An air cylinder has to show its type, bore, stroke and pressure limit for as long as it is in service. The place for this is the top of its anodised aluminium barrel, a smooth 45 mm diameter tube surface 151 mm long, of which a band about 24 mm wide is free between two raised corner lobes. Grease, wiping and temperatures from -20 to +80 °C are normal there. 20,000 a year.

The marking has to follow a 22.5 mm radius and survive grease and wiping, so I use adhesive polyester film, 0.2 thick, which bends to the tube by hand. It is cut on a steel-rule die as one plain rectangle.

At 46 x 18 it holds a few lines of text. Wrapped on the tube, the 18 mm width covers about 46 degrees and leaves almost 3 mm of the free band on either side, so no edge climbs onto the lobes and lifts.

CAD program (FreeCAD, mm):

```python
"""Label."""

from math import degrees

import FreeCAD as App
import Part
from FreeCAD import Vector

TUBE_D = 45
LABEL_L = 46
LABEL_W = 18
LABEL_T = 0.2
LABEL_ANGLE = degrees(2 * LABEL_W / TUBE_D)


def sector(diameter):
    """A sector of a cylinder, as long and as wide in angle as the label."""
    return Part.makeCylinder(
        diameter / 2, LABEL_L, Vector(0, 0, 0), Vector(0, 0, 1), LABEL_ANGLE
    )


label = sector(TUBE_D + 2 * LABEL_T).cut(sector(TUBE_D))

result = label
Part.show(result)
```
